A mobile robot's suspension swings on fixed 20 mm pins, and each pin is held in two walls of the welded frame. Design the seat that holds a pin in a wall. There are four to a robot, so 800 a year.

Take the wall's inner face as datum. The wall is 4 mm steel with a 30.2 mm hole. On the outer side of three of the seats a 20 x 28 mm thrust washer runs against the seat, and it needs its face 5.9 mm from the datum. The fourth has no washer; there the battery stands 8 mm from the datum. On the inner side you have 25 mm along the pin and 42 mm across. The pins have a flat or a notch centred 8 mm inside the datum, for locking.

The worst seat takes 5 kN across the pin. A pin may also be pulled lengthwise with 0.9 kN. It must neither turn nor slide, yet come out for repair. The two seats of a pin must end up in line.

A turned S235 boss welds readily to the wall. Its 30 mm spigot centres it in the hole, and a 36 mm collar, 16 mm long, bears on the inner face and gives the weld an edge.

The spigot ends 5.9 mm from the collar, so it passes the wall and its end is the thrust washer's face. No separate spacer is needed. At the seat without a washer, the spigot stays 2.1 mm clear of the battery.

The bore is 20 mm over a length of 21.9 mm. At 5 kN the pressure, leaving out the lead-ins, is about 12 MPa. Welding pulls a bore out of line, so it is turned undersize and reamed together with its partner afterwards; a 0.6 mm lead-in at each end helps the pin in.

An M6 cross hole in the middle of the collar, 8 mm from the wall, takes a set screw over the pin's flat or notch. The collar wall gives it 8 mm of thread.

The part in build123d (millimetres):

```python
"""Shaft seat. Welded boss for a suspension pin, with a cross hole for its set screw"""

from build123d import *

ROCKER_Y = 160
PIN_D = 20
END_PLAY = 0.1
SHIM_T = 1.5
BUSH_FLANGE_T = 1.5
LEAD_IN = 0.6
BOSS_D = 36
PIVOT_IN = 25
THRUST = BUSH_FLANGE_T + END_PLAY + SHIM_T  # from the boss that swings on the pin to the seat's end face
TUB_Y = 126
SEAT_PILOT, SEAT_COLLAR = 30, 16
SEAT_OUT = ROCKER_Y - PIVOT_IN - THRUST - TUB_Y
ON_FLOOR = (Align.CENTER, Align.CENTER, Align.MIN)


def outline(plane, corners):
    """A closed outline; a corner with a third number is rounded to that radius."""
    face = Face(Wire.make_polygon([c[:2] for c in corners]))
    for x, y, *r in corners:
        if r:
            face = face.fillet_2d(r[0], [face.vertices().sort_by_distance((x, y, 0))[0]])
    return plane * (face if face.normal_at().Z > 0 else -face)


def facing(at, way, x_dir=None):
    """The place whose z axis points that way."""
    return Location(Plane(at, x_dir=x_dir, z_dir=way))


SEAT_PROFILE = [(BOSS_D / 2 - 0.5, -SEAT_COLLAR), (BOSS_D / 2, 0.5 - SEAT_COLLAR), (BOSS_D / 2, 0), (SEAT_PILOT / 2, 0), (SEAT_PILOT / 2, SEAT_OUT - 0.5), (SEAT_PILOT / 2 - 0.5, SEAT_OUT)]


def bored(profile, d, lead=LEAD_IN):
    """Half section of a turned piece with a through bore that has a lead-in at each end."""
    low, high = profile[0][1], profile[-1][1]
    return outline(Plane.XZ, [*profile, (d / 2 + lead, high), (d / 2, high - lead), (d / 2, low + lead), (d / 2 + lead, low)])


with BuildPart() as part:
    revolve(bored(SEAT_PROFILE, PIN_D))
    with Locations(facing((0, 0, -SEAT_COLLAR / 2), (0, 1, 0))):
        Cylinder(6 / 2, BOSS_D, align=ON_FLOOR, mode=Mode.SUBTRACT)

result = part.part
```
